- A fixed obstacle in the tub of a meat mixer, which keeps the mass from turning round with the paddle as one lump.
- The tub's lower half is rolled to 130.5 mm inside radius about the paddle's axis, in 1.5 mm stainless sheet. From the axis up, the walls are flat.
- It stands square to the axis in a gap about 24 mm wide between the paths of two blades. The paddle shaft is 25.4 mm thick.
- The tub is emptied by tipping it to the right.
- The paddle turns both ways. At a jam, 75 N m may end up on one fin, as a side push along the tub.
- Raw meat, salt, a washing brush and bare hands.
- 4,000 a year.

A thin wall bends easily, so the push has to be spread. The fin is a triangle with a long root, about 119 mm across its ends, cut to the tub's radius. It is centred 30 degrees under the axis on the left wall: all of the root is then on the stiff rolled part, and out of the way when the meat leaves to the right.

Both edges slope alike, so lumps ride off whichever way the paddle turns. The tip has a 15 mm radius for the sake of hands, and stands 52 mm off the wall, 79 mm from the axis.

It is laser-cut from 3.42 mm 304, tumbled and welded in. A jam puts 75 / 0.079 = 950 N on the tip. With 37 mm of lever to the root's chord, that bends it to about 150 MPa, under the 215 at which 304 yields. The tub's wall is thinner and may yield at the root, so this jam has to be tested.

CAD program (FreeCAD, mm):

```python
"""Fin. Its long root stands on the stiff, rolled part of the wall, and lumps ride off its sloping edges either way."""

import math

import FreeCAD as App
import Part
from FreeCAD import Vector

TUB_T = 1.52
FIN_T = 3.42
TUB_R = 132
TUB_IN_R = TUB_R - TUB_T
FIN_L = 55
FIN_ROOT = 160
FIN_CORNER = 15
FIN_DROP = 30

# Where the sloping edges, running out from the tip, meet the wall
half_root = FIN_ROOT / 2
tip_r = TUB_IN_R - FIN_L
slope_sq = FIN_L**2 + half_root**2
t = (math.sqrt((FIN_L * tip_r) ** 2 + slope_sq * (TUB_IN_R**2 - tip_r**2)) - FIN_L * tip_r) / slope_sq
wall_x = -tip_r - FIN_L * t
wall_y = half_root * t

z = -FIN_T / 2
tip = Vector(-tip_r, 0, z)
wall_a = Vector(wall_x, wall_y, z)
wall_b = Vector(wall_x, -wall_y, z)

outline = Part.Wire([
    Part.LineSegment(tip, wall_a).toShape(),
    Part.Arc(wall_a, Vector(-TUB_IN_R, 0, z), wall_b).toShape(),
    Part.LineSegment(wall_b, tip).toShape(),
])
fin = Part.Face(outline).extrude(Vector(0, 0, FIN_T))

tip_edge = max(fin.Edges, key=lambda e: e.CenterOfMass.x)
result = fin.makeFillet(FIN_CORNER, [tip_edge])
result.rotate(Vector(0, 0, 0), Vector(0, 0, 1), FIN_DROP)

Part.show(result)
```
